An exoskeleton's lower leg is set to the wearer by sliding this piece in a wider tube. Heights are from its lower end, which stands in an ankle bracket's bore of 32.1 mm, 35 deep, with an M5 locating screw at 17 that enters from the front or rear. The wider tube has a bore of 32.2 mm, free for 132 mm from its lower end; that end stands at 75 to 145, over a setting of 70. An M5 guide screw, 13 mm above that end, must enter from the side, stop the setting at both ends and prevent turning. At least 60 mm must stay overlapped. With the wearer on one forefoot, the bracket's mouth sees 95 N m fore and aft, 78 N m sideways and 1,060 N along the tube. Four a year.

The bores call for a 32 mm tube, which is a stock size in drawn 6061, so the piece is sawn, drilled and slotted with an end mill rather than machined all over.

Length follows from the two ends of the setting. At the longest, 145 + 60 = 205 mm keeps the overlap. At the shortest, the free bore ends at 75 + 132 = 207 mm. So 205 mm fits both, with 2 mm to spare.

A 2 mm wall gives a section modulus of 1,331 mm³, or about 1,130 where the guide slot is cut. The two moments add up to √(95² + 78²) = 123 N m, or 92 MPa at the bracket's mouth and at most 109 at the slot, and the direct load adds about 6. Yield is near 275 MPa.

The guide screw runs in a slot 5.2 mm wide in one wall only, from 85.4 to 160.6 mm, whose round ends stop it. A 5.2 mm cross hole at 17 mm takes the locating screw's tip, at right angles to the slot. The upper end has a 1 mm chamfer, so that it enters the wider tube easily.

CAD program (build123d, mm):

```python
"""Shank inner tube."""

import math
from build123d import *

SHANK = 450
SOCKET_X = 88
INNER_D = 32
INNER_WALL = 2
SHANK_TUBE_L = 137
SHANK_INNER_L = 205
TUBE_CHAMFER = 1
SHANK_SETTING = (-30, 40)
LOCATE_D = 5.2
COLLAR_L = 26
ANKLE_SEAT = 120
ANKLE_LOCATE_X = 137
ALONG_X = Plane.YZ  # its x and y are the piece's y and z
ALONG_Y = Plane.ZX  # its x and y are the piece's z and x


def outline(corners):
    """A face from corners (x, y) or (x, y, radius)."""
    points, ends = [Vector(c[0], c[1]) for c in corners], []
    for k, corner in enumerate(corners):
        here = points[k]
        if len(corner) == 2:
            ends.append((here, None, here))
            continue
        back, on = (points[k - 1] - here).normalized(), (points[(k + 1) % len(points)] - here).normalized()
        half = math.radians(back.get_angle(on)) / 2
        run = corner[2] / math.tan(half)
        ends.append((here + back * run, here + (back + on).normalized() * (corner[2] / math.sin(half) - corner[2]), here + on * run))
    edges = []
    for (start, middle, end), following in zip(ends, ends[1:] + ends[:1]):
        if middle is not None:
            edges.append(Edge.make_three_point_arc(start, middle, end))
        if (following[0] - end).length > 1e-6:
            edges.append(Edge.make_line(end, following[0]))
    face = Face(Wire(edges))
    return face if face.normal_at().Z > 0 else -face


def chamfered(section):
    """The corners (radius, z) of a turned section; a third number breaks that corner by so much."""
    points, out = [Vector(c[0], c[1]) for c in section], []
    for k, corner in enumerate(section):
        ways = [points[k - 1], points[(k + 1) % len(points)]] if len(corner) == 3 else []
        out += [points[k] + (p - points[k]).normalized() * corner[2] for p in ways] or [points[k]]
    return [(p.X, p.Y) for p in out]


def turn(section, mode=Mode.ADD):
    """Revolves a section about z."""
    revolve(Plane.XZ * outline(chamfered(section)), Axis.Z, mode=mode)


def slab(corners, z0, z1, plane=Plane.XY, mode=Mode.ADD):
    """Extrudes an outline from z0 to z1 of the plane."""
    extrude(plane.offset(z0) * outline(corners), z1 - z0, dir=plane.z_dir, mode=mode)


def rounded(x0, x1, y0, y1, r=0):
    return [(x, y, r) if r else (x, y) for x, y in ((x0, y0), (x1, y0), (x1, y1), (x0, y1))]


def rod(d, z0, z1, spots=((0, 0),), plane=Plane.XY, mode=Mode.ADD):
    with Locations(*[plane.location * Pos(x, y, (z0 + z1) / 2) for x, y in spots]):
        Cylinder(d / 2, abs(z1 - z0), mode=mode)


def hole(d, z0, z1, spots=((0, 0),), plane=Plane.XY):
    rod(d, z0, z1, spots, plane, Mode.SUBTRACT)


SHANK_GUIDE = [SHANK - ANKLE_SEAT - SOCKET_X - SHANK_TUBE_L + COLLAR_L / 2 + more for more in SHANK_SETTING]
ANKLE_LOCATE_HOLE = [(0, ANKLE_LOCATE_X - ANKLE_SEAT)]


def inner_tube(long, guide):
    inner, outer, r = INNER_D / 2 - INNER_WALL, INNER_D / 2, LOCATE_D / 2
    turn([(inner, 0), (outer, 0), (outer, long, TUBE_CHAMFER), (inner, long)])
    slab(rounded(guide[0] - r, guide[1] + r, -r, r, r), 0, INNER_D, ALONG_Y, Mode.SUBTRACT)


with BuildPart() as tube:
    inner_tube(SHANK_INNER_L, SHANK_GUIDE)
    hole(LOCATE_D, -INNER_D, INNER_D, ANKLE_LOCATE_HOLE, ALONG_X)

result = tube.part
```
